Closes the pump end of a compressor's crankcase, carries the shaft's front bearing and houses the oil pump. Datum: shaft axis and the housing's gasket face.

- Housing: 176 mm opening; flange 232 mm across; 13 M10 threads on 102 mm radius, one at the top.
- Gasket: 177 mm bore; 1 mm thick, 0.8 mm when squeezed.
- Bearing bush: 39 mm outside, 30 mm long, inside the crankcase. It must line up with two more bushes in the housing.
- Shaft nose: 17.95 mm, passes through to the pump.
- Pump: ring 47.95 × 7.95 mm round the shaft axis; 3 mm stop pin 22.5 mm above the axis; oil inlet below the axis at 13.5 mm radius. Its round lid is 80 mm across, with five M6 bolts on 33 mm radius and a 3 mm dowel.
- Oil pickup: tube end of 7.53 mm, pressed in from the crankcase.
- Heater well: M14 × 1.5, 102 mm below the axis.
- Pressure 19 bar; burst test at three times that.
- 6,000 a year.

Over a 177 mm gasket bore, 19 bar pushes with 47 kN, or 3.6 kN a bolt. A plain clamped plate of 9 mm would reach about 0.75 × 1.9 × (88/9)² = 136 MPa, too much for grey iron at triple pressure. I keep the 9 mm wall and add seven ribs inside, 10 mm wide and 45 degrees apart. The pickup's boss takes the eighth place.

Grey iron is sand cast as an open shell, so that hub, ribs and boss draw without cores. The rim is 13 mm thick.

A spigot of 175.95 mm, 4 mm long, centres the cover in the opening and so lines up the bush. The hub keeps 7 mm of wall round the bush seat.

The pump pocket is 48 mm wide and 8 mm deep, which leaves the ring 0.05 mm of end play. A 5 mm oilway rises obliquely from the pickup's seat to a kidney-shaped inlet in the pocket's floor, so no cross hole needs plugging.

The model, in FreeCAD:

```python
"""Bearing cover. z = 0 is its own gasket face, 0.8 mm outside the housing's; z points out of the crankcase, y up."""

from math import cos, radians, sin, tan
import FreeCAD as App
import Part
from FreeCAD import Vector

FLANGE_R = 116
OPENING_D = 176
M6 = (6, 1)
M14F = (14, 1.5)
DOWEL_HOLE = 3
PLAY = 0.05
BUSH_D = 39
NOSE_D = 18
COVER_T = 13
COVER_PCR = 102
PUMP_SEAT = 15
PUMP_R = 40
PUMP_PCR = 33
HUB_L = 36
POCKET_D = 48
POCKET_DEEP = 8
KIDNEY_R = 13.5
KIDNEY_W = 4
KIDNEY_ARC = 110
KIDNEY_DEEP = 4
STOP_PIN_R = 22.5
PICKUP_AT = Vector(0, -57, -16.5)
PICKUP_TILT = 25
PICKUP_IN = 10
PICKUP_SEAT = 7.5

ORIGIN = Vector(0, 0, 0)
X = Vector(1, 0, 0)
Z = Vector(0, 0, 1)


def polar(radius, angle):
    return Vector(radius * cos(radians(angle)), radius * sin(radians(angle)), 0)


def circle_of(count, radius, start=90):
    return [polar(radius, start + k * 360 / count) for k in range(count)]


COVER_BOLTS = circle_of(13, COVER_PCR)
PUMP_BOLTS = circle_of(5, PUMP_PCR)
WELL_AT = Vector(0, -COVER_PCR, 0)
PUMP_DOWEL = circle_of(10, PUMP_PCR)[1]  # the pump cover goes on one way only


def turned(*corners, seam=0):
    """A solid of revolution about z from corners (radius, z) or (radius, z, fillet); the first corner is sharp.

    seam is the angle at which its round faces close.
    """
    points = [Vector(c[0], 0, c[1]) for c in corners]
    edges = []
    last_point = points[0]
    for k, corner in enumerate(corners[1:], 1):
        if len(corner) == 2:
            edges.append(Part.makeLine(last_point, points[k]))
            last_point = points[k]
            continue
        back = (points[k - 1] - points[k]).normalize()
        ahead = (points[(k + 1) % len(points)] - points[k]).normalize()
        half = back.getAngle(ahead) / 2
        trim = corner[2] / tan(half)
        start = points[k] + back * trim
        end = points[k] + ahead * trim
        middle = points[k] + (back + ahead).normalize() * (corner[2] / sin(half) - corner[2])
        edges.append(Part.makeLine(last_point, start))
        edges.append(Part.Arc(start, middle, end).toShape())
        last_point = end
    edges.append(Part.makeLine(last_point, points[0]))
    profile = Part.Face(Part.Wire(edges))
    return profile.revolve(ORIGIN, Z, 360).rotated(ORIGIN, Z, seam)


def drilled(d, deep, point=140):
    """A hole down from z = 0 that ends in the drill's point."""
    return turned((0, 0), (d / 2, 0), (d / 2, -deep), (0, -deep - d / 2 / tan(radians(point / 2))))


def tapped(thread, deep):
    size, pitch = thread
    return drilled(size - pitch, deep + 2 * pitch).fuse(Part.makeCylinder(size / 2, deep, Vector(0, 0, -deep)))


def at_pickup(tool):
    return tool.rotated(ORIGIN, X, 90 + PICKUP_TILT).translated(PICKUP_AT)


def rounded_rectangle(length, width, radius, centre):
    x, y = length / 2 - radius, width / 2 - radius
    arcs = [
        Part.makeCircle(radius, centre + Vector(cx, cy, 0), Z, angle, angle + 90)
        for cx, cy, angle in ((x, y, 0), (-x, y, 90), (-x, -y, 180), (x, -y, 270))
    ]
    edges = []
    for k, arc in enumerate(arcs):
        following = arcs[(k + 1) % 4]
        edges += [arc, Part.makeLine(arc.Vertexes[-1].Point, following.Vertexes[0].Point)]
    return Part.Wire(edges)


def drafted(length, width, radius, origin):
    """A rounded block down from its origin, narrower towards the bottom."""
    deep = 34
    inset = deep * tan(radians(2.5))
    top = rounded_rectangle(length, width, radius, origin)
    bottom = rounded_rectangle(length - 2 * inset, width - 2 * inset, radius - inset, origin - Vector(0, 0, deep))
    return Part.makeLoft([top, bottom], True, True)


def bearing_cover_casting():
    s, spigot = 2, OPENING_D / 2
    casting = turned(
        (0, PUMP_SEAT + s), (PUMP_R + 1, PUMP_SEAT + s), (PUMP_R + 2, PUMP_SEAT - 0.5), (89, 10.5, 3),
        (93, COVER_T + s), (FLANGE_R + s - 0.3, COVER_T + s), (FLANGE_R + s, COVER_T / 2), (FLANGE_R + s - 0.3, -s),
        (spigot + s, -s), (spigot + s - 0.2, -4 - s), (81, -4 - s), (79, 2, 3), (46, 5, 4), (42, -4, 3), (28, -4, 3),
        (26.5, -HUB_L - s), (17.5, -HUB_L - s), (16.5, -3), (0, -3),
    )
    # the seam lies opposite the rib, so that its sloping underside stays one face
    slope = turned((6.5, 7), (99.5, 7), (99.5, 3.5), (6.5, -35.5), seam=180)
    rib = drafted(62, 10, 3, Vector(53, 0, 6)).common(slope)
    for angle in range(-45, 270, 45):
        casting = casting.fuse(rib.rotated(ORIGIN, Z, angle))
    # boss of the oil pickup
    boss = drafted(22, 48, 4, Vector(0, -46, 6))
    boss = boss.cut(at_pickup(Part.makeBox(200, 200, 100, Vector(-100, -100, 0))))
    return casting.fuse(boss)


floor = PUMP_SEAT - POCKET_DEEP
# the seam lies between two ribs
cover = bearing_cover_casting().common(turned(
    (POCKET_D / 2, PUMP_SEAT), (60, PUMP_SEAT), (60, COVER_T), (FLANGE_R, COVER_T, 1.5), (FLANGE_R, 0),
    (OPENING_D / 2 - PLAY / 2, 0), (OPENING_D / 2 - PLAY / 2, -4), (70, -4), (70, -HUB_L),
    (BUSH_D / 2, -HUB_L), (BUSH_D / 2, -5), (NOSE_D / 2 + PLAY, -5), (NOSE_D / 2 + PLAY, floor), (POCKET_D / 2, floor),
    seam=22.5,
))
for bolt in COVER_BOLTS:
    cover = cover.cut(Part.makeCylinder(5.5, COVER_T + 1, bolt + Vector(0, 0, -1)))
cover = cover.cut(tapped(M14F, COVER_T + 1).translated(WELL_AT + Vector(0, 0, COVER_T)))
for bolt in PUMP_BOLTS:
    cover = cover.cut(tapped(M6, 11).translated(bolt + Vector(0, 0, PUMP_SEAT)))

# dowel, oil inlet and stop pin
cover = cover.cut(drilled(DOWEL_HOLE, 6.5).translated(PUMP_DOWEL + Vector(0, 0, PUMP_SEAT)))
inner, outer = KIDNEY_R - KIDNEY_W / 2, KIDNEY_R + KIDNEY_W / 2
first, last = 270 - KIDNEY_ARC / 2, 270 + KIDNEY_ARC / 2
last_end = polar(KIDNEY_R, last) + polar(KIDNEY_W / 2, last + 90)
first_end = polar(KIDNEY_R, first) + polar(KIDNEY_W / 2, first - 90)
outline = Part.Wire([
    Part.Arc(polar(outer, first), polar(outer, 270), polar(outer, last)).toShape(),
    Part.Arc(polar(outer, last), last_end, polar(inner, last)).toShape(),
    Part.Arc(polar(inner, last), polar(inner, 270), polar(inner, first)).toShape(),
    Part.Arc(polar(inner, first), first_end, polar(outer, first)).toShape(),
])
kidney = Part.Face(outline).extrude(Vector(0, 0, -KIDNEY_DEEP)).translated(Vector(0, 0, floor))
cover = (
    cover.cut(kidney)
    .cut(at_pickup(drilled(5, 47, 118)))
    .cut(at_pickup(drilled(PICKUP_SEAT, PICKUP_IN + 2, 118)))
    .cut(drilled(DOWEL_HOLE, 7.5).translated(Vector(0, STOP_PIN_R, floor)))
)

result = cover.removeSplitter()
Part.show(result)
```
